At each front corner of a wheeled therapy frame, a removable side rail meets the fixed front bow, and one piece must join them and pass the caster's push, up to 620 N, into the rail. Both are box tube 40 wide and 25 high, butted end to end; measured from that joint, two M6 cross bolts go through the rail at mid-height, 10 and 27 mm behind it, the caster's 24 mm kingpin is welded underneath on an axis 9 mm behind it, and the bow runs straight for 16 mm before it bends. The caster's fork turns 4 mm below the rail's underside, the frame is used indoors, and we need 600 a year.

The piece has to surround the rail, stay fixed to the bow and give the kingpin a flat seat. A length of 45 × 30 × 2 box tube in S235 does all three, sawn and drilled in a jig, then welded to the bow.

Its inside is 41 × 26, which leaves the rail 0.5 mm on each side. I set it so that its floor touches the rail's underside and the 1 mm of play lies on top. The caster's push then goes straight up into the rail. The 2 mm floor also leaves 2 mm above the turning fork.

It is 48 mm long: 11 on the bow, inside the 16 that are straight, and 37 on the rail, past both bolts. The kingpin's full 24 mm lands on the floor. The two 6.6 mm bolt holes sit 0.5 mm below the sleeve's own middle, to line up with the middle of the rail.

The model, in CadQuery:

```python
"""Front sleeve, built forward along x from its rear end, with z up from its own middle; the joint of rail and bow lies at x = 37.
SLEEVE_X and SLEEVE_BOLTS are places along the whole frame, where that joint is at 246."""

import cadquery as cq

CLEAR = {3: 3.4, 4: 4.5, 5: 5.5, 6: 6.6, 8: 9, 10: 11}
FRAME_TUBE = (40, 25, 2, 3)  # w, h, wall, r
SLEEVE_TUBE = (45, 30, 2, 3)
w, h, wall, r = SLEEVE_TUBE
SLEEVE_UP = (h - FRAME_TUBE[1]) / 2 - wall  # a sleeve bears on the underside of its tube
SLEEVE_X, SLEEVE_L, SLEEVE_BOLTS = 209, 48, (219, 236)


def rounded_bar(w, h, r, length):
    return cq.Workplane("YZ").rect(w, h).extrude(length).edges("|X").fillet(r)


def cross_bolts(w, xs, z=0, d=CLEAR[6]):
    return cq.Workplane("XZ").pushPoints([(x, z) for x in xs]).circle(d / 2).extrude(w, both=True)


length = SLEEVE_L
holes = cross_bolts(w, [x - SLEEVE_X for x in SLEEVE_BOLTS], -SLEEVE_UP)

result = (
    rounded_bar(w, h, r, length)
    .cut(rounded_bar(w - 2 * wall, h - 2 * wall, r - wall, length))
    .cut(holes)
)
```
